- Holds line, neutral and earth terminals and a signal lamp inside a valve's wiring box.
- Datum: middle of its underside on the box's floor; X toward the coil's plug pins.
- Box inside: 37 mm wide between X ±10.5, 20 mm at X ±12.5 and 12 mm at X ±20; 29 mm free height.
- Held at (-6, 14.2) and (6, -14.2) by 6 mm flanged sleeves that clamp 2 mm of thickness.
- Three M3 x 8 terminal screws in 4 x 5 mm inserts, with 7 mm square washers.
- Two sprung contacts, 0.6 mm thick, run from the line and neutral screws over the block's front and down to pins at Y ±3.6, whose tops are about 3 mm up. Each has a 2.2 mm tapping screw.
- An earth strap, 7 x 0.6 mm, runs from the earth screw over the block's +Y side and down to the sleeve at (-6, 14.2).
- Lamp 4 x 10 mm, shining upward; resistor 1.8 x 3.4 mm. Both go in from above with formed leads, and are glued with neutral-cure silicone.
- 120 V, vibration; 100,000 a year.

Live parts call for a flame-retardant insulator that keeps its shape under screws: PBT with 30% glass in a flame-retardant grade, UL 94 V-0, injection moulded. Plain glass-filled PBT burns on.

The block is 25 x 17 x 14 mm, hollow underneath with 2 mm walls, so most of it cools evenly. Posts leave 1.6 mm round each insert, except toward the block's sides, where the draft leaves line and neutral 1.45 mm at the top. Two feet, 2 mm thick, reach out to the sleeves.

With gaps left round the posts, the hollow would ask for mould steel that breaks: 0.1 mm thick or less between the middle web and the line and neutral posts, and thinning to 0.2 mm between these posts and those of the tapping screws. So both gaps are filled over the posts' full depth: the first 5.5 mm wide, the second from 3 mm off the block's middle right out to its side wall. Steel left between that fill and the wall would be a pin under 1 mm thick and 6.6 mm tall, and would break too.

The steel that stays between the web and the tapping screws' posts is 4 mm long and about 2 mm thick in its middle. Its narrowest place, beside the tapping screw's post, is 1.1 mm thick at the root and 0.85 mm at the tip. Between the line and neutral inserts the plastic is now solid for 5.6 mm and may sink a little, which does no harm, as the contacts bear on the inserts.

The line and neutral washers are only 2.6 mm apart. A fin 2.2 mm thick rises 5 mm between them and makes the path through air about 6 mm. A cross wall of the same height shields the earth screw.

The lamp stands at X 17 in a tube on the fin, above the contacts' feet, and shines upward. A 1 mm slot on each side lets its formed leads drop in. Beside each slot is a cradle, open on its outer side: silicone holds the resistor in one and the neutral lead in the other, so vibration doesn't work the lamp's glass.

CAD program (build123d, mm):

```python
"""Terminal block."""

from build123d import *

DRAFT = 0.5
ON = (Align.CENTER, Align.CENTER, Align.MIN)
UNDER = (Align.CENTER, Align.CENTER, Align.MAX)
BOX_SCREWS = [(-6, 14.2), (6, -14.2)]
TB_L, TB_W, TB_H, TB_WALL = 25, 17, 14, 2
FOOT_R, FIN_W, FIN_TO = 4.3, 2.2, 27
BARRIER_X, BARRIER_T, BARRIER_H = -1.2, 1.6, 5
SLEEVE_D = 6
BOX_HOLE_D = SLEEVE_D + 0.1
INSERT_D = 4
SCREW_ROOM = 7.2
LIVE_X, LIVE_Y = 3.6, 4.8
TERMINALS = [(LIVE_X, -LIVE_Y), (LIVE_X, LIVE_Y), (BOX_SCREWS[0][0], 0)]  # line, neutral, earth
CONTACT_TOE = 3.5
CONTACT_SEATS = [Location((x, y), -CONTACT_TOE * y / LIVE_Y) for x, y in TERMINALS[:2]]
FIX_X = 6.3
FIX_D = 2.2
FIX_PILOT_D = 1.8
FILL_W = 5.5
FILLS = [((LIVE_X, 0), (FILL_W, 2 * LIVE_Y))] + [((LIVE_X + FIX_X / 2, side * (TB_W - FILL_W) / 2), (FIX_X, FILL_W)) for side in (-1, 1)]  # place, size: from web to posts, and from post to post out to the side wall
LAMP_X = 17
LAMP_Z = 8
LAMP_D = 4
LAMP_WALL = 1.1
LAMP_STAY = 5
LAMP_SLOT_W = 1
LAMP_SLOT_TURN = 98
LAMP_SLOTS = [Location((LAMP_X, 0, LAMP_Z), side * LAMP_SLOT_TURN) for side in (-1, 1)]  # line, neutral
CRADLE_R, CRADLE_END, CRADLE_W, CRADLE_H, CRADLE_FLOOR = 5.5, 5.2, 3, 5, 1  # at each slot; one takes the resistor, the other the neutral lead
RESISTOR_D = 1.8

posts = [(Pos(*at), INSERT_D, INSERT_D - 0.4) for at in TERMINALS] + [(seat * Pos(FIX_X, 0), FIX_PILOT_D, FIX_D) for seat in CONTACT_SEATS]  # place, hole, radius
with BuildPart() as hollow:
    with BuildSketch():
        RectangleRounded(TB_L - 2 * TB_WALL, TB_W - 2 * TB_WALL, 1)
        Rectangle(TB_L, TB_WALL, mode=Mode.SUBTRACT)
    extrude(amount=TB_H - TB_WALL, taper=1)
    for place, _, r in posts:
        with Locations(place * Pos(0, 0, TB_H)):
            Cone(r, r + 0.2, SCREW_ROOM + 1.4, align=UNDER, mode=Mode.SUBTRACT)
    for at, size in FILLS:  # gaps here would be too thin for mould steel
        with BuildSketch(Plane.XY.offset(TB_H)):
            with Locations(at):
                Rectangle(*size)
        extrude(amount=-SCREW_ROOM - 1.4, taper=1, mode=Mode.SUBTRACT)
with BuildPart() as block:
    with BuildSketch():
        RectangleRounded(TB_L, TB_W, 1.5)
    extrude(amount=TB_H, taper=1)
    for to, high in ((LAMP_X + LAMP_STAY, TB_H + BARRIER_H), (FIN_TO, LAMP_Z)):  # fin between line and neutral
        with BuildSketch():
            with Locations((BARRIER_X, 0)):
                Rectangle(to - BARRIER_X, FIN_W, align=(Align.MIN, Align.CENTER))
        extrude(amount=high, taper=DRAFT)
    with BuildSketch(Plane.XY.offset(TB_H)):  # barrier toward earth
        with Locations((BARRIER_X, 0)):
            Rectangle(BARRIER_T, TB_W - 0.6)
    extrude(amount=BARRIER_H, taper=1)
    with Locations((LAMP_X, 0, LAMP_Z)):  # the lamp stands on the fin in this tube, with a lead down each side
        Cone(LAMP_D / 2 + LAMP_WALL + 0.3, LAMP_D / 2 + LAMP_WALL + 0.15, TB_H + BARRIER_H - LAMP_Z, align=ON)
    for slot in LAMP_SLOTS:
        with BuildSketch(Plane(slot)):
            Rectangle(CRADLE_END, CRADLE_W, align=(Align.MIN, Align.CENTER))
        extrude(amount=CRADLE_H, taper=DRAFT)
        with BuildSketch(Plane(slot)):
            Rectangle(CRADLE_R, LAMP_SLOT_W, align=(Align.MIN, Align.CENTER))
        extrude(amount=TB_H, taper=-DRAFT, mode=Mode.SUBTRACT)
        with Locations(slot * Pos(CRADLE_R, 0, CRADLE_FLOOR)):
            Cone(RESISTOR_D / 2 + 0.05, RESISTOR_D / 2 + 0.1, CRADLE_H, align=ON, mode=Mode.SUBTRACT)
    with Locations((LAMP_X, 0, LAMP_Z)):
        Cone(LAMP_D / 2 + 0.05, LAMP_D / 2 + 0.15, TB_H + BARRIER_H - LAMP_Z, align=ON, mode=Mode.SUBTRACT)
    with BuildSketch():
        for x, y in BOX_SCREWS:
            SlotCenterPoint((x, y / 2), (x, y), 2 * FOOT_R)
        with Locations(*BOX_SCREWS):
            Circle(BOX_HOLE_D / 2, mode=Mode.SUBTRACT)
    extrude(amount=TB_WALL)
    add(hollow.part, mode=Mode.SUBTRACT)
    for place, hole, _ in posts:
        with Locations(place * Pos(0, 0, TB_H)):
            Cylinder(hole / 2, SCREW_ROOM, align=UNDER, mode=Mode.SUBTRACT)

result = block.part
```
